Four of these make the cross of a tap handle; fingers push against them.
- Datum: the flat seat on the handle's hub, 13 mm from the turning axis and 12.8 mm across.
- The hub has an M10 x 1 hole there through a wall about 6.5 mm thick. Nothing may reach more than 8 mm in, or it meets its neighbours.
- Worst load: someone forces the shut handle with 6 N m through one arm, pushing about 21 mm out from the seat.
- The end face is in full view and should look like old ornamented brassware.
- Wet, soapy hands and kitchen cleaners.
- Quantity: 96,000 a year.

At 96,000 a year, a zinc die casting with its ornament cast in is the cheap way. Only the stud is then turned and threaded M10 x 1.

The stud is 7.8 long, which uses the full hub wall and stays inside the 8 mm limit. From a 12.6 shoulder the arm narrows to about 10, then flares to a beaded rim 21 across, so wet fingers cannot slide off the end. Scrolls and a small boss fill the face.

A core pin hollows the arm from the stud's end almost to the face, which saves metal in the stem and leaves 2.5 behind the face. The weakest place is the relief behind the thread. Pushing 176 N at 34 mm from the turning axis gives 176 x 22.6 / 50 mm³ = 80 MPa there, which zinc carries.

The model, in CadQuery:

```python
"""Arm."""

import cadquery as cq

ARM_THREAD = 10
ARM_STUD = 7.8
ARM_BEADS, ARM_BEAD_R, ARM_BEAD_Z, ARM_FACE, ARM_SCROLL_R = 28, 9.6, 21, 23.2, 4.4
ARM = [(6.3, 0), (5.1, 7, 21), (9.9, 19.5, 18), (9.9, ARM_BEAD_Z), (8.5, ARM_FACE), (0, ARM_FACE)]
ARM_CORE = [(0, 20.7), (2.2, 18.5, 2.2)]
RELIEF_W, RELIEF_DEEP = 1.6, 0.75  # thread reliefs, for a pitch of 1


def section(points):
    """The closed profile through points, in the XZ plane."""
    sketch = cq.Workplane("XZ").moveTo(*points[0])
    for p in points[1:]:
        sketch = sketch.radiusArc(p[:2], p[2]) if len(p) > 2 else sketch.lineTo(*p)
    return sketch.close()


def stud(d, end, shoulder, pitch=1):
    """Profile of a male thread from its chamfered end to a relief at its shoulder."""
    way = 1 if shoulder > end else -1
    root, relief = d / 2 - RELIEF_DEEP * pitch, shoulder - way * RELIEF_W * pitch
    return [(root, end), (d / 2, end + way * RELIEF_DEEP * pitch), (d / 2, relief), (root, relief), (root, shoulder)]


def scroll(radius, wire):
    """A C-scroll with a bead at each end, open toward -x."""
    beads = cq.Workplane("XY").polarArray(radius, -135, 270, 2).sphere(1.25 * wire)
    return (
        cq.Workplane("XZ")
        .moveTo(radius, 0)
        .circle(wire)
        .revolve(270, (0, 0, 0), (0, 1, 0))
        .rotate((0, 0, 0), (0, 0, 1), -135)
        .union(beads)
    )


def make_arm():
    root = stud(ARM_THREAD, -ARM_STUD, 0)
    body = section([(2.9, root[0][1]), *root, *ARM, *ARM_CORE]).revolve(360, (0, 0, 0), (0, 1, 0))
    beads = (
        cq.Workplane("XY", origin=(0, 0, ARM_BEAD_Z))
        .polarArray(ARM_BEAD_R, 180 / ARM_BEADS, 360, ARM_BEADS)
        .sphere(1)
    )
    ring = (
        cq.Workplane("XZ")
        .moveTo(7.7, ARM_FACE - 0.15)
        .circle(0.65)
        .revolve(360, (0, 0, 0), (0, 1, 0))
    )
    curl = scroll(1.7, 0.6).val()
    scrolls = (
        cq.Workplane("XY", origin=(0, 0, ARM_FACE - 0.15))
        .polarArray(ARM_SCROLL_R, 45, 360, 4)
        .eachpoint(lambda loc: curl.moved(loc), useLocalCoordinates=True)
    )
    boss = cq.Workplane("XY", origin=(0, 0, ARM_FACE - 0.5)).sphere(1.6)
    return body.union(beads).union(ring).union(scrolls).union(boss)


result = make_arm()
```
